In a robot's frame, M5 bolts pass right through 20 mm aluminium posts to clamp the shelf that carries the cargo. On the outer face, each bolt's head, 8.5 mm across, lands over the post's open slot: 6.2 mm wide at the mouth, 11 mm wide inside, with lips only 1.8 mm thick, while the face is flat out to 9 mm from the middle. Something has to carry the bolt's 3 kN clamping force across to the solid corners without crushing the lips. There are four such places in each robot, so 4,000 pieces a year, indoors and out of sight.

The head would press on little more than 1 mm of thin lip at each side. A stiff plate under it moves the force to the post's corners, which are solid from 5.5 mm outward.

The plate is 18 mm wide, the full flat of the post's face, so it bears on 3.5 mm of solid corner at each side. Along the slot it is 24 mm long, to give it section beside the 5.5 mm hole: 18.5 mm.

At 4 mm thick, half the force, 1.5 kN, acts about 5 mm outside the head's pressure. That gives 7,500 / (18.5 x 4² / 6) = 152 MPa, inside S235's 235 MPa. It is laser-cut, tumbled and zinc plated; the 2 mm corners keep it kind to fingers.

The part in FreeCAD (millimetres):

```python
"""Post plate. Under a bolt's head: it bridges the post's slot and bears on the solid corners."""

import FreeCAD as App
import Part
from FreeCAD import Vector

CLEARANCE = {3: 3.4, 4: 4.5, 5: 5.5, 6: 6.6}
PLATE_T = 4
POST_PLATE = (18, 24)

width, length = POST_PLATE
plate = Part.makeBox(width, length, PLATE_T, Vector(-width / 2, -length / 2, 0))
corners = [e for e in plate.Edges if abs(e.CenterOfMass.z - PLATE_T / 2) < 1e-6]
plate = plate.makeFillet(2, corners)

result = plate.cut(Part.makeCylinder(CLEARANCE[5] / 2, PLATE_T))
Part.show(result)
```
